Design the carrier that puts a mower's blade on the engine's crankshaft and also drives an alternator belt. The datum is the crankshaft's shoulder, with distances downward. The shaft is 25 mm, ends at 51 mm, and has an 8 x 7 x 40 mm key centred at 26 mm and a 3/8-24 thread in its end. The A-section belt runs at 11 mm on a 100 mm pitch diameter. The 4 mm blade has its top at 54 mm, a 38 mm bore and two 5.3 mm holes, 62 mm apart; a bolted washer clamps it from below. A guard with an 82 mm hole, at 34 to 36 mm, goes on after the carrier. Working torque is 12 N m at 3,050 rpm. In a strike the blade must let go well before 700 N m, where the shaft yields. 200 a year.

Pulley and blade seat are turned in one piece from C45, so they run true to one bore and share one key. The blade seats on a flange 76 mm across and 8 mm thick, which still passes the guard's hole. A 37.85 mm pilot centres the blade. It is 3.7 mm long, 0.3 mm short of the blade's thickness, so the washer clamps the blade and not the pilot.

Two M5 bolts of class 4.8 drive the blade, at a radius of 31 mm. They shear at 2 x 14.2 mm² x 250 MPa x 31 mm, or about 220 N m. Friction in the clamped faces adds up to 150 N m, so the blade lets go at roughly half of what the shaft bears. Between flange and pulley the hub narrows to 44 mm, which leaves room for the bolts' nuts. The belt groove has a 34 degree angle.

The part in CadQuery (millimetres):

```python
"""Blade hub. Blade carrier and belt pulley in one, keyed on the 25 mm crankshaft. A strike shears the two soft M5 bolts (220 N m), and the blade
slips between flange and washer (150 N m), before the crankshaft yields (700 N m). z points up from the engine's mounting face, 8 mm above the
crankshaft's shoulder"""

import math
import cadquery as cq

SIDES = (1, -1)
LEAD_IN = 0.6  # chamfer of a hub's bore
KEY = (40, 8, 7)
KEY_T2 = 3.3
HUB_D = 44
BLADE_T = 4
BLADE_Z = -62
CRANK_D = 25
CRANK_SHOULDER = -8
BLADE_HUB_D = 76
BLADE_FLANGE_T = 8
BLADE_PILOT = (37.85, BLADE_T - 0.3)
SHEAR_BOLT_R, SHEAR_HOLE = 31, 5.3
BELT_Z = -19
BELT_W = 13
BELT_PITCH_H = 3.3
PULLEY_W = 20
GROOVE_H = 12
GROOVE_ANGLE = 34
ENGINE_PULLEY = 100


def turned(profile):
    """A solid of revolution about z from corners (radius, z)."""
    return cq.Workplane("XZ").polyline(profile).close().revolve(360, (0, 0), (0, 1))


def keyway(d, key, depth, length):
    """The keyway of a hub, toward +x."""
    return cq.Workplane("XY").rect(d / 2 + depth, key[1], centered=(False, True)).extrude(length)


def bored(profile, d):
    """Closes an outer profile by a bore with a lead-in at each end."""
    low, high = profile[0][1], profile[-1][1]
    return [*profile, (d / 2 + LEAD_IN, high), (d / 2, high - LEAD_IN), (d / 2, low + LEAD_IN), (d / 2 + LEAD_IN, low)]


def pulley_rim(pitch_d):
    """The rim with its groove for a belt of section A, from below."""
    r, slope = pitch_d / 2 + BELT_PITCH_H, math.tan(math.radians(GROOVE_ANGLE / 2))
    root = BELT_W / 2 - GROOVE_H * slope
    return [(r, BELT_Z - PULLEY_W / 2), (r, BELT_Z - BELT_W / 2), (r - GROOVE_H, BELT_Z - root), (r - GROOVE_H, BELT_Z + root), (r, BELT_Z + BELT_W / 2),
            (r, BELT_Z + PULLEY_W / 2)]


def blade_hub_profile():
    """From below: the blade's pilot, the flange, a neck that leaves room for the shear bolts' nuts, the pulley."""
    r, neck, (pilot_d, pilot_l), top = BLADE_HUB_D / 2, HUB_D / 2, BLADE_PILOT, BLADE_Z + BLADE_FLANGE_T
    return [(pilot_d / 2 - LEAD_IN, BLADE_Z - pilot_l), (pilot_d / 2, BLADE_Z - pilot_l + LEAD_IN), (pilot_d / 2, BLADE_Z), (r - 0.5, BLADE_Z),
            (r, BLADE_Z + 0.5), (r, top), (neck, top), (neck, BELT_Z - PULLEY_W / 2), *pulley_rim(ENGINE_PULLEY), (neck, BELT_Z + PULLEY_W / 2),
            (neck, CRANK_SHOULDER)]


shear_holes = (
    cq.Workplane("XY", origin=(0, 0, BLADE_Z))
    .pushPoints([(0, s * SHEAR_BOLT_R) for s in SIDES])
    .circle(SHEAR_HOLE / 2)
    .extrude(BLADE_FLANGE_T)
)

hub = (
    turned(bored(blade_hub_profile(), CRANK_D))
    .cut(keyway(CRANK_D, KEY, KEY_T2, BLADE_Z - BLADE_T))
    .cut(shear_holes)
)

result = hub
```
